A power cabinet of about 550 kg stands on four levelling castors. Two brackets along one side tie it to the floor, so that it can't creep or be rolled away.

What one bracket meets:
- the cabinet's side, an upright 2 mm steel sheet that starts 117 mm above the floor. It has two pilot holes for 4.2 mm tapping screws, 36 mm apart and 160 mm above the floor;
- the floor, with an M12 anchor 34 mm out from the side;
- a lift of up to 500 N, as an allowance for handling.

It is fitted from outside after the cabinet has been levelled. Clean-room air. 40 a year.

An angle with one bend does the job, laser-cut from 4 mm S235 and powder coated. It needs no weld.

The upright leg is 180 mm high, which takes it 25 mm past the screws. They go through two 4.5 mm holes. The foot reaches 55 mm out, with a 14 mm hole for the M12 anchor; the play lets the anchor be drilled a little off. At 64 mm wide, the bracket has 14 mm of steel beyond the middle of each screw.

The foot is the weak place, most of all beside its hole, where 50 mm of width is left. Lifted with 500 N, about 32 mm from the anchor, it bends there at no more than 500 x 32 / (50 x 4² / 6) = 120 MPa, well under the 235 MPa at which the steel yields.

The screw holes lie 155 mm above the foot's underside, 5 mm less than the pilot holes' height above the floor, to allow for the levelling. That shifts the pilot holes up or down by some millimetres, while the screws have only 0.15 mm of play each way. With holes at 160 mm, either the foot would hang clear of the floor or the screws would miss their holes. At 155 mm the bracket still fits a cabinet that has been let down by 5 mm. It is screwed to the side first; stainless steel shims as large as the foot, slotted for the anchor, then fill the gap of about 5 mm below it, before the anchor is tightened. The anchor so has about 9 mm to clamp, foot and shims together.

The part in CadQuery (millimetres):

```python
"""Floor bracket. y points up from the foot's underside, z out from the cabinet's side."""

import cadquery as cq

BEND_R = 2.5  # the least inside radius of a bend
CLEAR = {3: 3.4, 4: 4.5, 5: 5.5, 6: 6.6, 8: 9, 10: 11, 12: 13.5}  # clearance holes
BRACKET_T = 4

BRACKET_SCREWS = [(-18, 155), (18, 155)]  # 5 lower than the side's pilot holes, which leaves room for shims under the foot


def make_floor_bracket():
    t = BRACKET_T
    reach = max(t, BEND_R) + t  # outside radius of the bend
    bracket = (
        cq.Workplane("YZ")
        .moveTo(0, 55)
        .lineTo(0, reach)
        .tangentArcPoint((reach, 0), relative=False)
        .lineTo(180, 0)
        .lineTo(180, t)
        .lineTo(reach, t)
        .tangentArcPoint((t, reach), relative=False)
        .lineTo(t, 55)
        .close()
        .extrude(32, both=True)
    )
    screws = cq.Workplane("XY").pushPoints(BRACKET_SCREWS).circle(CLEAR[4] / 2).extrude(t)
    opening = cq.Workplane("XZ").moveTo(0, 34).circle(14 / 2).extrude(-t)
    return bracket.cut(screws).cut(opening)


result = make_floor_bracket()
```
